The front legs of a toy robot swing on an axle under its chin, and this arm holds one side of that axle to a block on the belly. The arm's inner face lies flat on the block, which has a pocket 3.0 x 5.7 mm and 3 mm deep, its short side along the line to the axle and its centre 7.5 mm from the axle's axis. A split peg 4.76 mm across and 4.4 mm long enters along that axis from the inner face, and another of the same size from the outer face, 9.2 mm away. Both pegs must hold by friction and pull out with 10 to 20 N. The arm itself must not turn on the block, and it comes off by hand. A leaning child puts about 3 N upward on the axle, 11 mm outside the outer face. Plan for 200,000 a year.

Two jobs sit 7.5 mm apart, so the arm is a round-ended bar, 7.9 mm wide, with a sleeve at one end and a blade at the other. ABS is springy enough for the friction fits, and the part moulds without slides because everything runs along the axle.

The blade is 2.96 x 5.66 mm and 3 mm long, and it slides into the pocket. Four crush ribs at its root reach 0.1 mm past the pocket's walls and make it tight over the last 1.25 mm. Being flat, the blade also stops the arm from turning.

Each end of the sleeve is 4.76 mm at a depth of 2.8 mm and slightly wider at its mouth, so a peg starts easily. The middle narrows to 4.67 mm and squeezes the peg's split tip. With 9.2 mm of sleeve, the two pegs stop 0.4 mm short of each other. Behind the blade the bar is cored from outside to a 1.1 mm floor, since a solid end would sink.

CAD program (build123d, mm):

```python
"""Axle arm. The sleeve's axis is Z, from the inner face; a blade keys the arm to the block on the belly."""

import math
from build123d import *

BORE_DRAFT = 0.6
WALL = 1.1
LEAD_IN = 0.3
PRESS = 0.09
RIB_D = 0.5
RIB_BITE = 0.1
RIB_LEAD = 0.5
PILOT_PLAY = 0.04
SOCKET_D = 4.8
PEG_GRIP_D = SOCKET_D - PILOT_PLAY - PRESS
BAR_W = 7.9
RELIEF = 0.3
LAND = 2.8
TENON_RIB_L = 1.5
ARM_IN, ARM_OUT, ARM_L, SLEEVE_STEP = 4.7, 13.9, 7.5, 0.4
BLADE_T, BLADE_W, BLADE_L = 3, 5.7, 3


def post(at, d, root, tip, draft=BORE_DRAFT):
    """A round boss or core along Z that is d across at its tip and widens to its root."""
    ends = {tip: d / 2, root: d / 2 + abs(root - tip) * math.tan(math.radians(draft))}
    low, high = sorted(ends)
    base = Plane(origin=(*tuple(at)[:2], low))
    return Solid.make_cone(ends[low], ends[high], high - low, base) if draft else Solid.make_cylinder(d / 2, high - low, base)


def rib(at, root, tip, d=RIB_D):
    """A crush rib along Z, pointed at its tip."""
    section = Face(Wire.make_polygon([(0, 0, root), (d / 2, 0, root), (d / 2, 0, tip - math.copysign(RIB_LEAD, tip - root)), (d / 10, 0, tip), (0, 0, tip)]))
    return Solid.revolve(section, 360, Axis.Z).moved(Location(tuple(at)[:2]))


def bar_outline(start, end, width=BAR_W):
    with BuildSketch() as outline:
        SlotCenterPoint((Vector(start) + Vector(end)) / 2, end, width)
    return outline.sketch


thick = ARM_OUT - ARM_IN
with BuildPart() as part:
    extrude(bar_outline((0, 0), (ARM_L, 0), BAR_W), amount=thick - SLEEVE_STEP, taper=BORE_DRAFT)
    add(post((0, 0), BAR_W - 0.25, thick - SLEEVE_STEP, thick))
    fillet(part.faces().sort_by(Axis.Z)[-1].edges(), RELIEF)
    with BuildSketch():
        with Locations((ARM_L, 0)):
            Rectangle(BLADE_T - PILOT_PLAY, BLADE_W - PILOT_PLAY)
    extrude(amount=-BLADE_L)
    chamfer(part.faces().sort_by(Axis.Z)[0].edges(), LEAD_IN)
    for hand in (-1, 1):
        add(rib((ARM_L, hand * (BLADE_W / 2 + RIB_BITE - RIB_D / 2)), 0, -TENON_RIB_L))
        add(rib((ARM_L + hand * (BLADE_T / 2 + RIB_BITE - RIB_D / 2), 0), 0, -TENON_RIB_L))
    for face, inward in ((0, 1), (thick, -1)):
        add(post((0, 0), SOCKET_D - PILOT_PLAY, face, face + inward * LAND), mode=Mode.SUBTRACT)
        add(post((0, 0), SOCKET_D, face, face + inward * LEAD_IN, 45), mode=Mode.SUBTRACT)
    # The sleeve's narrow middle grips the tips of both split pegs
    add(post((0, 0), PEG_GRIP_D, LAND, thick - LAND, 0), mode=Mode.SUBTRACT)
    add(post((ARM_L, 0), BAR_W - 2.4 * WALL, thick, WALL), mode=Mode.SUBTRACT)

result = part.part
```
